A wave spring, 16 mm inside and 22 mm outside, presses with 65 N on four crests, and this piece has to spread that force over a 0.8 mm friction washer of brittle laminate, 15.3 mm inside and 23 mm outside. Both sit on a 15 mm motor shaft in a robot's brake; the shaft has one flat 6.9 mm from its axis. When the brake slips, the friction washer drags on this piece with 0.22 Nm, none of which may reach the spring, and 10,500 pieces a year are needed for dry running.

Four crests straight on the laminate would load it in four lines, so a steel disc goes between. It is 23 mm across, as large as the friction washer, and 1 mm thick.

The drag must end in the shaft. The hole is therefore a 15.3 mm circle with a flat 7 mm from the axis, 0.1 mm clear of the shaft's own, so the disc slides along the shaft but turns less than 6° either way on it. With the play round the shaft taken up too, the edge of the shaft's flat meets the hole's flat 2.3 mm off its middle. There 0.22 Nm makes about 96 N, which the 1 mm edge can bear.

Stainless 304 keeps the friction face free of rust. Disc and hole are stamped together in a compound die and tumbled, so that no burr stands up into the laminate.

The part in FreeCAD (millimetres):

```python
"""Small pressure washer."""

import FreeCAD as App
import Part
from FreeCAD import Vector

shaft_r = 7.5
brake_r = 11.5
WASHER_T = 1
FLAT = 0.6  # depth of the driving flats on the motor shaft

washer = Part.makeCylinder(brake_r, WASHER_T)
bore = Part.makeCylinder(shaft_r + 0.15, WASHER_T)
flat_side = Part.makeBox(brake_r + shaft_r - FLAT + 0.1, 2 * brake_r, WASHER_T, Vector(-brake_r, -brake_r, 0))

result = washer.cut(bore.common(flat_side))
Part.show(result)
```
